- This part joins a rubber tyre to the turning hub of a vehicle's drive wheel. Datum: the wheel's outer face, y toward the vehicle.
- Tyre: bonded on a 156 mm diameter over y 0 to 60.
- Hub: a 119.95 mm cylinder from y 5 to 52, then a flange 147 mm across and 8 mm thick with eight M6 threads on a 135 mm circle.
- A fixed cap, 99 mm across, stands in the middle as far as y 4. Behind it, a lip seal in the hub's end, 112 mm across, needs cover from knocks.
- Loads at the tyre: 8,000 N radial, 2,500 N axial, 70 N m.
- The wheel comes off from outside with hand tools, even when the fit has seized. No screw head may stand out.
- Indoor use, dust; low mass wanted.
- 500 a year.

The radial load should go through a fit and not through screws, so a 120 mm pilot runs along the hub to the flange. I turn the rim from 6061 tube, with pilot and seat in one chucking so that the tyre runs true, and then drill it.

Eight counterbores, 11 mm wide and 20 mm deep, sink the M6 heads. At about 8 kN each, the screws hold 8 × 8,000 × 0.15 × 0.0675 = 648 N m by friction, far over 70.

Three grooves, 5 mm wide and 1.5 mm deep, key the rubber against side force. Where a groove passes a counterbore, 3.5 mm of wall remains.

At the front a 4.8 mm lip reaches in to 101 mm. It covers the seal as far as the cap, which it clears by 1 mm. Two M4 threads in the lip push against the hub's end to jack off a stuck rim. A 148 mm recess at the back takes the hub's flange.

The part in build123d (millimetres):

```python
"""Rim. Its axis is z, which is the brief's y: z = 0 is the wheel's outer face, and z runs toward the vehicle."""

import math
from collections import namedtuple
from build123d import *

Holes = namedtuple("Holes", "name kind d at z depth blind seat", defaults=(False, None))


def polar(radius, angle):
    return radius * math.cos(math.radians(angle)), radius * math.sin(math.radians(angle))


def circle_of(diameter, count, start=0):
    return [polar(diameter / 2, start + 360 * k / count) for k in range(count)]


EDGE, LEAD, RAMP = 0.3, 0.5, 1  # chamfers: broken edge, recess's mouth, pilot's mouth
END_GAP = 0.2  # behind a pilot, so that the flange seats first
PITCH = {3: 0.5, 4: 0.7, 6: 1, 8: 1.25}  # ISO 261 coarse threads
CLEAR = {3: 3.4, 4: 4.5, 6: 6.6}  # ISO 273 medium clearance holes
DRILL_POINT, REAM_STOCK, REAM_RUNOUT, TAP_RUNOUT = 140, 0.2, 0.6, 1.6  # the last in pitches
MAIN_SEAL = (95, 112, 6)
SEAL_GAP = 0.5
TREAD_W = 60
RIM_D, RIM_BORE = 156, 101
RIM_BOLTS, RIM_BOLT_SEAT = circle_of(135, 8, 22.5), (11, 20)
JACK_HOLES = circle_of(115, 2, 45)
RIM_PILOT, RIM_SEAT_Y, RIM_RECESS = 120, 52, 148
BOND_GROOVES, BOND_W, BOND_D = (12.5, 25, 37.5), 5, 153  # they key the tread
CAP_PROUD = 4
CAP_L = 15.5
CAP_Y = -CAP_PROUD
PLATE_Y = CAP_Y + CAP_L
RING_Y = PLATE_Y - SEAL_GAP - MAIN_SEAL[2]


def corners(outline):
    """An outline as (radius, z), with its chamfers cut."""
    plain, out = [Vector(c[0] / 2, c[1]) for c in outline], []
    for k, (corner, here) in enumerate(zip(outline, plain)):
        if len(corner) > 2 and corner[2]:
            out += [here + (plain[j % len(plain)] - here).normalized() * corner[2] for j in (k - 1, k + 1)]
        else:
            out.append(here)
    return [(p.X, p.Y) for p in out]


def half_section(outline):
    with BuildSketch(Plane.XZ) as sketch:
        Polygon(*corners(outline), align=None)
    return sketch.sketch


def pilot_drill(holes):
    """Diameter and full depth of the drill that opens these holes."""
    if holes.kind == "tap":
        return round(holes.d - PITCH[holes.d], 1), abs(holes.depth) + TAP_RUNOUT * PITCH[holes.d] * holes.blind
    if holes.kind in ("ream", "bore"):
        return round(holes.d - REAM_STOCK, 1), abs(holes.depth) + REAM_RUNOUT * holes.blind
    return holes.d, abs(holes.depth)


def mouth_d(holes):
    """The diameter at which a hole's chamfer or countersink meets the face."""
    if holes.seat:
        return holes.seat[0] + EDGE * bool(holes.seat[1])
    return holes.d + (EDGE if holes.kind == "tap" else 2 * EDGE)


def cut_holes(*patterns):
    """Cuts patterns of holes out of the part that is being built."""
    for holes in patterns:
        depth, mouth = abs(holes.depth), mouth_d(holes)
        if holes.seat and holes.seat[1]:
            wall = [(holes.seat[0], EDGE / 2), holes.seat, (holes.d, holes.seat[1])]
        else:
            wall = [(holes.d, (mouth - holes.d) / 2)]
        core, deep = pilot_drill(holes)
        point = core / 2 / math.tan(math.radians(DRILL_POINT / 2))
        floor = [(core, depth), (core, deep), (0, deep + point)] if holes.blind else [(0, depth)]
        outline = [(0, 0), (mouth, 0), *wall, (holes.d, depth), *floor]
        section = half_section([(d, holes.z + math.copysign(z, holes.depth)) for d, z in outline])
        with Locations(*holes.at):
            add(Solid.revolve(section.face(), 360, Axis.Z), mode=Mode.SUBTRACT)


BOND_LINE = [(RIM_D, 0),
             *[c for z in BOND_GROOVES for c in ((RIM_D, z), (BOND_D, z), (BOND_D, z + BOND_W), (RIM_D, z + BOND_W))],
             (RIM_D, TREAD_W)]
RIM_WEB = RING_Y - END_GAP
RIM = [(RIM_BORE, 0, EDGE), *BOND_LINE, (RIM_RECESS, TREAD_W, LEAD), (RIM_RECESS, RIM_SEAT_Y),
       (RIM_PILOT, RIM_SEAT_Y, RAMP), (RIM_PILOT, RIM_WEB), (RIM_BORE, RIM_WEB, EDGE)]
RIM_HOLES = [Holes("rim bolts", "drill", CLEAR[6], RIM_BOLTS, 0, RIM_SEAT_Y, seat=RIM_BOLT_SEAT),
             Holes("jacking threads", "tap", 4, JACK_HOLES, 0, RIM_WEB)]

with BuildPart() as rim:
    revolve(half_section(RIM), Axis.Z)
    cut_holes(*RIM_HOLES)

result = rim.part
```
